Depths run from the front face, heights from its lower edge, in mm.

- Front half of the body of an RJ45 coupler; it carries the front socket (IEC 60603-7, opening 11.9 x 6.8). The plug's underside runs at height 3.7, tab down.
- Panel: window 14.7 x 16.4, its sides ending at depth 9.7; lower catch edge at depth 8.1 to 9.7; next opening 18 away.
- Contact insert, entering from behind: board 11.9 wide, heights 13.4 to 14.2, starting at depth 1.7 and pushed up by 13 N; tails up to 14.65; carrier 12.15 wide, heights 11.8 to 13.4, depths 4.4 to 8.6.
- Eight spring tips, 0.45 wide at 1.02 pitch, depth 8.7, rest at height 8.77 and rise 0.7.
- Rear half: ultrasonically welded on all round, which closes the halves by 0.2; meets at depth 14.75, section 14.66 x 16.26. Its two tongues, 1.1 tall at height 9.85, 9.8 apart inside and 12.3 outside, reach 1.7 in.
- Port icon: two slots through the face, 1.0 x 2.4, centres 10.7 apart at height 13.2.
- Plug: 20 N push, 50 N pull. Lower edge: 31 N.
- UL 94 V-0; 500,000 a year.

The plug, the panel and the insert all locate on this piece, so I mould it whole in flame-retardant polycarbonate, cored from the mouth and from the seam. Side walls, floor and roof are 1.05 to 1.25 mm, but the ramp for the plug's tab thins the floor to 0.38 at the mouth.

The port is true to size at the plug's stop, 7.9 deep. Shoulders 1.8 behind the face hold the tab; the seam-side core reaches their backs under the ledges. At 25 N each, on a side root of about 1.0 x 1.8, they see 14 MPa.

Comb slots 0.65 wide leave teeth of 0.37. I stop these at 1.1 high so that they fill, and point them to gather stray springs. Rails over the port guide the carrier, and steps in the roof take the board's upward push.

The hook, 8 wide and 1.2 proud, catches the panel at 8.1. Side ribs at 9.8 leave 1.7 for its edge and, at 16.8 overall, clear the next opening. Hook and ribs need slides. Paired ribs inside give the tongues 0.05 clearance above and below.

The model, in FreeCAD:

```python
"""Front housing."""

import FreeCAD as App
import Part
from FreeCAD import Vector
from math import cos, radians, tan

WIDTH, HEIGHT, LENGTH = 14.4, 16.0, 30.0
CORNER_R, EDGE_R, END_WALL, SEAM, DRAFT = 0.5, 0.25, 1.4, 0.5, 0.5
HALF = (LENGTH - SEAM) / 2
ICON_W, ICON_H, ICON_SPAN, ICON_Z = 1.0, 2.4, 10.7, 13.2
PORT_W, PORT_H, NOTCH_W, TAB_W = 11.9, 6.8, 6.3, 4.06
LEDGE_Z, LEDGE_T, SHOULDER_Z, FLOOR_Z, RAMP_H = 3.7, 1.3, 2.3, 1.1, 0.65
PORT_TOP = LEDGE_Z + PORT_H
SHOULDER_DEPTH, STOP_DEPTH = 1.8, 7.9  # a latched plug, 5.89 from its catch to its front, has 0.2 of play
POCKET_DEPTH, POCKET_TOP = 10.3, 7.2  # room for the plug's nose, up to the middle of the port
PINS, PITCH = 8, 1.02
PIN_X = [(n - (PINS - 1) / 2) * PITCH for n in range(PINS)]
CROSS_WALL, COMB_SLOT = 1.2, 0.65
COMB_H = 1.1  # teeth no higher than the tips need, so that they fill
FUNNEL_W, FUNNEL_H = 0.9, 0.35  # the teeth are pointed: they gather a spring that comes 0.2 off its place
RAIL_T, RAIL_GAP = 1.2, 8.4  # rails over the port: they guide the plug below and the holder above
ROOM_W, ROOM_FLOOR, ROOM_R, TAIL_ROOM_W, ROOF_Z, PLAY = 12.2, 1.25, 0.3, 11.1, 14.95, 0.1  # room for the insert
LAP_GAP = 9.8
LAP_T = 1.1
LAP_Z = 9.85
CRUSH_W, CRUSH_H, CRUSH_SPAN = 1.0, 0.3, 6.0  # ribs on the end walls: the closing halves crush them on the board's ends
CATCH_DEPTH, RIB_DEPTH = 8.1, 9.8
RIB_T, RIB_H, RIB_PROUD, RIB_R, RIB_EDGE_R = 1.5, 7.6, 1.2, 0.9, 0.7
HOOK_W, HOOK_H, HOOK_L, HOOK_LAND = 8.0, 1.3, 2.2, 0.8
STRIP_T = 0.35
BEND_R = 0.7
NOSE_DEPTH, LEG_Z, TIP_DEPTH = 2.2, 12.85, 8.7
SPRING_ANGLE = 20.5
NOSE_R = BEND_R + STRIP_T / 2
APEX_DEPTH = NOSE_DEPTH + NOSE_R - NOSE_R / tan(radians(SPRING_ANGLE / 2))  # where leg and spring would meet
TIP_Z = LEG_Z - (TIP_DEPTH - APEX_DEPTH) * tan(radians(SPRING_ANGLE))
SLOT_Z = TIP_Z - STRIP_T / 2 * cos(radians(SPRING_ANGLE))  # the tips bear on the ends of the comb's slots
BOARD_T = 0.8
BOARD_Z = 13.4
SLOPE = tan(radians(DRAFT))


def y_at(depth):
    """The y of a depth behind the front face."""
    return depth - LENGTH / 2


def polygon(points):
    """A flat face with these corners."""
    return Part.Face(Part.makePolygon(points + points[:1]))


def drafted(width, low, high, start, end, neutral=None, gap=0.0):
    """A block from one depth to another that narrows inward, true to size at neutral or start; a gap leaves its two sides."""
    neutral = neutral or start
    near, far = (neutral - start) * SLOPE, (neutral - end) * SLOPE
    if gap:
        x = (width + gap) / 4
        spots, width = [-x, x], (width - gap) / 2
    else:
        spots = [0]
    half = width / 2
    return Part.makeCompound([
        Part.makeWedge(
            x - half - near, y_at(start), low - near, low - far, x - half - far,
            x + half + near, y_at(end), high + near, high + far, x + half + far,
        )
        for x in spots
    ])


def rounded_foot(width, low, radius, start, end):
    """The lowest part, with its two round corners, of a block that widens inward; true to size at start."""
    grow = (end - start) * SLOPE
    x, z = width / 2 - radius, low + radius
    y, y_end = y_at(start), y_at(end)
    parts = [Part.makeWedge(-x, y, low, low - grow, -x, x, y_end, z, z, x)]
    for side in (-1, 1):
        profile = polygon([
            Vector(side * x, y, z),
            Vector(side * (x + radius), y, z),
            Vector(side * (x + radius + grow), y_end, z),
            Vector(side * x, y_end, z),
        ])
        parts.append(profile.revolve(Vector(side * x, y, z), Vector(0, side, 0), 90))
    return parts[0].multiFuse(parts[1:])


def port_room():
    """The plug's room with its stepped notch, cored from the face; the cross wall stops the plug."""
    # ramp for the plug's tab
    ramp_end = FLOOR_Z - (STOP_DEPTH - SHOULDER_DEPTH) * SLOPE
    profile = polygon([
        Vector(-TAB_W, y_at(0), RAMP_Z),
        Vector(-TAB_W, y_at(SHOULDER_DEPTH), ramp_end),
        Vector(-TAB_W, y_at(0), SHOULDER_Z),
    ]).extrude(Vector(2 * TAB_W, 0, 0))
    ramp = drafted(TAB_W, 0, SHOULDER_Z, 0, SHOULDER_DEPTH, neutral=STOP_DEPTH).common(profile)
    room = drafted(PORT_W, LEDGE_Z, PORT_TOP, 0, STOP_DEPTH, neutral=STOP_DEPTH)
    room = room.fuse(drafted(NOTCH_W, SHOULDER_Z, POCKET_TOP, 0, POCKET_DEPTH, neutral=STOP_DEPTH))
    room = room.fuse(drafted(TAB_W, FLOOR_Z, LEDGE_Z, 0, POCKET_DEPTH, neutral=STOP_DEPTH))
    return room.fuse(ramp).removeSplitter()


def inner_room(rib_heights):
    """The insert's room, the comb's slots and the hollows under the ledges, cored from the seam."""
    end, under, over, ridge = HALF + SEAM, LEDGE_Z - LEDGE_T, PORT_TOP + RAIL_T, SLOT_Z + COMB_H
    length = end - END_WALL
    grow = length * SLOPE
    board_top = BOARD_Z + BOARD_T
    x, z = ROOM_W / 2, ROOM_FLOOR + ROOM_R
    room = Part.makeWedge(
        -x, y_at(END_WALL), z, z, -x - grow,
        x, y_at(end), board_top, board_top + grow, x + grow,
    )
    room = room.fuse(rounded_foot(ROOM_W, ROOM_FLOOR, ROOM_R, END_WALL, end)).removeSplitter()
    x = TAIL_ROOM_W / 2
    tail_room = Part.makeWedge(
        -x, y_at(END_WALL), BOARD_Z, BOARD_Z - grow, -x - grow,
        x, y_at(end), ROOF_Z, ROOF_Z + grow, x + grow,
    )
    room = room.fuse(tail_room).removeSplitter()
    room = room.cut(drafted(WIDTH, 0, LEDGE_Z, END_WALL, SHOULDER_DEPTH))

    # walls round the port, with the rails on top
    port_end = STOP_DEPTH + CROSS_WALL
    room = room.cut(drafted(WIDTH, under, ridge, END_WALL, port_end))
    room = room.cut(drafted(WIDTH, POCKET_TOP, over, END_WALL, port_end, gap=RAIL_GAP))

    # walls round the pocket
    pocket_end = POCKET_DEPTH + CROSS_WALL
    round_pocket = drafted(WIDTH, POCKET_TOP, POCKET_TOP + CROSS_WALL, END_WALL, pocket_end).fuse(
        drafted(NOTCH_W + 2 * CROSS_WALL, under, POCKET_TOP + CROSS_WALL / 2, END_WALL, pocket_end)
    )
    room = room.cut(round_pocket).removeSplitter()

    # the joint's ribs on both side walls, one pair at each height
    for z in rib_heights:
        room = room.cut(drafted(WIDTH, z - LAP_T / 2, z + LAP_T / 2, END_WALL, end, neutral=HALF, gap=LAP_GAP))

    half = [(COMB_SLOT / 2, SLOT_Z), (COMB_SLOT / 2, ridge - FUNNEL_H), (FUNNEL_W / 2, ridge)]
    slot = polygon(
        [Vector(x, y_at(STOP_DEPTH), z) for x, z in half + [(-x, z) for x, z in half[::-1]]]
    ).extrude(Vector(0, CROSS_WALL, 0))
    room = room.multiFuse([slot.translated(Vector(x, 0, 0)) for x in PIN_X])

    crush_rib = polygon([
        Vector(-CRUSH_W / 2, y_at(END_WALL), BOARD_Z),
        Vector(CRUSH_W / 2, y_at(END_WALL), BOARD_Z),
        Vector(0, y_at(END_WALL) + CRUSH_H, BOARD_Z),
    ]).extrude(Vector(0, 0, HEIGHT - BOARD_Z))
    for x in (-CRUSH_SPAN / 2, CRUSH_SPAN / 2):
        room = room.cut(crush_rib.translated(Vector(x, 0, 0)))
    return room.removeSplitter()


RAMP_Z = FLOOR_Z - STOP_DEPTH * SLOPE - RAMP_H  # the ramp's lower edge, in the front face

# the body with its port, ledges, catch shoulders and comb
grow = HALF * SLOPE
core = Part.makeWedge(
    -WIDTH / 2, y_at(0), CORNER_R, CORNER_R, -WIDTH / 2 - grow,
    WIDTH / 2, y_at(HALF), HEIGHT - CORNER_R, HEIGHT - CORNER_R, WIDTH / 2 + grow,
)
foot = rounded_foot(WIDTH, 0, CORNER_R, 0, HALF)
head = foot.mirror(Vector(0, 0, HEIGHT / 2), Vector(0, 0, 1))
housing = core.multiFuse([foot, head]).removeSplitter()
housing = housing.cut(port_room()).removeSplitter()
front = min(housing.Faces, key=lambda face: face.CenterOfMass.y)
housing = housing.makeFillet(
    EDGE_R, [edge for edge in front.Edges if abs(edge.CenterOfMass.z - RAMP_Z) > 0.01]
)
housing = housing.cut(inner_room([LAP_Z + side * (LAP_T + PLAY / 2) for side in (-1, 1)]))

for x in (-ICON_SPAN / 2, ICON_SPAN / 2):
    icon = Part.makeBox(ICON_W, END_WALL, ICON_H, Vector(x - ICON_W / 2, y_at(0), ICON_Z - ICON_H / 2))
    housing = housing.cut(icon)
housing = housing.removeSplitter()

# stop ribs
rib_span = WIDTH + 2 * RIB_PROUD
stop_ribs = Part.makeBox(
    rib_span, RIB_T, RIB_H, Vector(-rib_span / 2, y_at(RIB_DEPTH), (HEIGHT - RIB_H) / 2)
)
stop_ribs = stop_ribs.makeFillet(
    RIB_R, [edge for edge in stop_ribs.Edges if edge.BoundBox.YLength > RIB_T / 2]
)
back = max(stop_ribs.Faces, key=lambda face: face.CenterOfMass.y)
stop_ribs = stop_ribs.makeFillet(RIB_EDGE_R, back.Edges)
stop_ribs = stop_ribs.cut(
    Part.makeBox(WIDTH, LENGTH, 2 * HEIGHT, Vector(-WIDTH / 2, -LENGTH / 2, -HEIGHT))
)
housing = housing.fuse(stop_ribs)

# fixed hook
catch = y_at(CATCH_DEPTH)
hook = polygon([
    Vector(-HOOK_W / 2, catch - HOOK_L, 0),
    Vector(-HOOK_W / 2, catch - HOOK_LAND, -HOOK_H),
    Vector(-HOOK_W / 2, catch, -HOOK_H),
    Vector(-HOOK_W / 2, catch, 0),
]).extrude(Vector(HOOK_W, 0, 0))

result = housing.fuse(hook).removeSplitter()
Part.show(result)
```
